- Stops the piston of an air nailer at the end of its stroke. In a blank shot at 8.3 bar it must take about 64 J (estimate).
- Datum: the housing floor under it, z 0, on the drive axis.
- Piston: flat underside, arriving at z 24, free to go 11 mm lower. A 17 mm hub stands 6.5 mm below that face, with a 12 mm hexagon and a 6.9 mm blade under it.
- Cylinder sleeve: bore 50 mm, outside 57 mm, foot at z 14, standing on four bosses near the diagonals (42.5° from the x axis). These are 12.4 mm wide and begin at radius 24.7.
- Blade seal: a loose plastic disc, 19.7 mm across, flush with the floor in a 20 mm hole round the blade. Only the bumper keeps it from rising with the blade.
- Return air must pass under the sleeve's foot.
- It must not rise with the piston. Oily air, 0 to 40 °C. 8,000 a year.

Spread over the 11 mm available, 64 J means a mean force of 5.8 kN, so the block must be stout and stiff: hard nitrile, compression moulded. Polyurethane would probably last longer; I accept this as a part to be replaced.

It stands 24 mm high. The outside narrows from radius 24.4 at the floor to 20.5 at the top, so the rubber has room to bulge inside the 50 mm bore at first. But rubber keeps its volume: at the full 11 mm, about 23 cm³ is left under the piston within that diameter, for about 30 cm³ of rubber. The other 7 cm³ must bulge out under the sleeve's foot, into the gaps between the bosses, where there is room for it. The hole widens from radius 8.3 to 11 in the lowest 6 mm, and to 11.5 at the top, which lets hub and hexagon sink in as the block is crushed. At the floor it stays narrow, so that the rubber overlaps the edge of the blade seal by about 1.5 mm and keeps it down.

Four lobes, 10 mm wide, reach out between the bosses. At 14.3 mm high they are pinched by 0.3 mm under the sleeve's foot, which holds the bumper down without screws. The gaps beside them are left open for the air. At full crush the bulging rubber blocks them for a moment, but it springs back before the air has to return the piston.

The model, in CadQuery:

```python
"""Bumper."""

import cadquery as cq

FLOOR = 128
STROKE = 88
SLEEVE_FOOT = 142
PISTON_Z = 240

ledge, top = SLEEVE_FOOT - FLOOR + 0.3, PISTON_Z - STROKE - FLOOR

profile = (
    cq.Sketch()
    .polygon([(8.3, 0), (24.4, 0), (22.6, ledge), (20.5, top), (11.5, top), (11, 6), (8.3, 0)])
    .vertices(cq.selectors.NearestToPointSelector((20.5, top, 0)))
    .fillet(3)
    .reset()
    .vertices(cq.selectors.NearestToPointSelector((11.5, top, 0)))
    .fillet(2)
    .reset()
)
bumper = cq.Workplane("XZ").placeSketch(profile).revolve(360, (0, 0, 0), (0, 1, 0))

lobe = (
    cq.Workplane("XY", origin=(23, 0, 0))
    .placeSketch(cq.Sketch().rect(10, 10).vertices().fillet(2).reset())
    .extrude(ledge, taper=2)
)
for i in range(4):
    bumper = bumper.union(lobe.rotate((0, 0, 0), (0, 0, 1), 90 * i))

result = bumper
```
